This wall closes the front of a small keepsake box, and a second one closes the back. We need 600 a year, for 300 boxes used in dry rooms.

Measure from the middle of the edge that stands on the base.

- Base: 3 mm thick, running out to 50.5 mm each side. It has two slots for this wall, 20.6 x 3.2 mm, centred 23 mm each side of the middle. Nothing may show below it.
- Side walls: 3 mm thick and 26.5 mm high. They cross this wall at right angles, centred 45.5 mm each side, and are lowered over it from above. Each has a notch open downward, 3.2 mm wide and 13.55 mm high, to take this wall.
- Lid: lies flat on the top edges of all four walls, 26.5 mm up.

The joints are glued, and should hold the walls upright while the glue dries. The box is lifted by its walls with 0.5 kg inside, so allow 2.5 N on each end wall.

One flat outline serves front and back, laser-cut from 3 mm plywood to suit the 3.2 mm slots and notches.

The wall is 101 mm long and 26.5 mm high. The side walls come down from above, so its notches open upward at 45.5 mm each side. They are 3.2 mm wide and 13.55 mm deep, which puts their ends 12.95 mm above the base. The side walls' notches end at 13.55 mm, so 0.6 mm stays free and both walls seat on the base instead of on each other.

Outside each notch only 3.4 mm of wood is left. That is the weak spot, so I lay the face grain upright, along these narrow ends. The upper corners are rounded to 5 mm.

Two tabs, 20 mm long and 3 mm deep, fill the base's thickness and end flush. Their faces give 240 mm² of glue, so 2.5 N is about 0.01 MPa.

The part in FreeCAD (millimetres):

```python
"""End wall. Front and back, notched from above. Lies flat, origin in the middle of the edge that stands on the base."""

import FreeCAD as App
import Part
from FreeCAD import Vector

SHEET = 3  # set to the measured thickness of each lot
FIT = 0.2  # across slots and notches, filled with glue
END_PLAY = 0.6  # along the slots, and between the notches' ends, so that every wall seats on the base
INSIDE = 88
WALL_H = 26.5
LEDGE = 3.5  # the base and the wall ends stand out past the walls
WALL_R = 5
END_TAB, END_TAB_PITCH = 20, 46  # the back wall's are like the front's
NOTCH = (WALL_H + END_PLAY) / 2
WALL_PITCH = INSIDE + SHEET
OUTSIDE = INSIDE + 2 * SHEET
WIDTH = OUTSIDE + 2 * LEDGE

wall = Part.makeBox(WIDTH, WALL_H, SHEET, Vector(-WIDTH / 2, 0, -SHEET / 2))
top_corners = [
    e
    for e in wall.Edges
    if e.BoundBox.ZLength > SHEET / 2 and e.BoundBox.YMin > WALL_H / 2
]
wall = wall.makeFillet(WALL_R, top_corners)

tabs = [
    Part.makeBox(END_TAB, SHEET, SHEET, Vector(x - END_TAB / 2, -SHEET, -SHEET / 2))
    for x in (-END_TAB_PITCH / 2, END_TAB_PITCH / 2)
]

notches = [
    Part.makeBox(
        SHEET + FIT,
        NOTCH,
        2 * SHEET,
        Vector(x - (SHEET + FIT) / 2, WALL_H - NOTCH, -SHEET),
    )
    for x in (-WALL_PITCH / 2, WALL_PITCH / 2)
]

result = wall.multiFuse(tabs).cut(notches).removeSplitter()
Part.show(result)
```
